The rear of a camera gimbal's roll hub is open, and a sensor board sits inside. This part closes it.

- The hub is 37 mm across, with a 26 mm bore, and 10 mm deep.
- Board and connectors reach to 2.2 mm from the hub's open face.
- Three M2.5 screws, 120 degrees apart on a 15.5 mm radius, pass this part and the hub and hold the roll motor on the far side. Their heads are 4.7 mm across and bear on this part.
- The joint must stay tight for years: it carries 0.35 kg of moving camera and yoke, at up to 2 g, and any slack shows in the picture.
- Rain and handling.
- One on each aircraft, 150 aircraft a year.

This looks like a lid, but the motor's screws clamp through it, so it must not creep. That rules out plastic. I turn a disc from 6061 bar and drill three 2.9 mm holes.

It has the hub's own 37 mm diameter, so the screws press it down close to the rim all round. At 2 mm thick it is stiff between the screws and adds only about 6 g. The inner face is flat: the board ends 2.2 mm below it, so no recess is needed.

The outer edge has a 0.6 mm chamfer and no more. The screw heads reach out to 15.5 + 2.35 = 17.85 mm, and the flat face ends at 17.9 mm, so a centred head still bears fully. In its 2.9 mm hole a screw can sit 0.2 mm further out, and its head then overhangs the flat by 18.05 - 17.9 = 0.15 mm. That costs about 2% of its bearing face, which the joint can spare.

The part in build123d (millimetres):

```python
"""Roll cover."""

import math
from build123d import *

CLEAR = {2: 2.4, 2.5: 2.9, 3: 3.4, 4: 4.5, 5: 5.5}
GM_D = 37
GM_HOLES = [(15.5 * math.cos(math.radians(a)), 15.5 * math.sin(math.radians(a))) for a in (0, 120, 240)]
ROLL_COVER = 2


def outline(points, plane=Plane.XY, r=0):
    with BuildSketch(plane) as sketch:
        with BuildLine():
            Polyline(*points, close=True)
        make_face()
        if r:
            fillet(sketch.vertices(), r)
    return sketch.sketch


def turned(profile, axis=Axis.Z):
    """Revolves (diameter, length) points about Z or X."""
    revolve(outline([(d / 2, z) if axis == Axis.Z else (z, d / 2) for d, z in profile], Plane.XZ), axis)


with BuildPart() as part:
    turned([(0, 0), (GM_D, 0), (GM_D, ROLL_COVER - 0.6), (GM_D - 1.2, ROLL_COVER), (0, ROLL_COVER)])
    with Locations(*GM_HOLES):
        Hole(CLEAR[2.5] / 2)

result = part.part
```
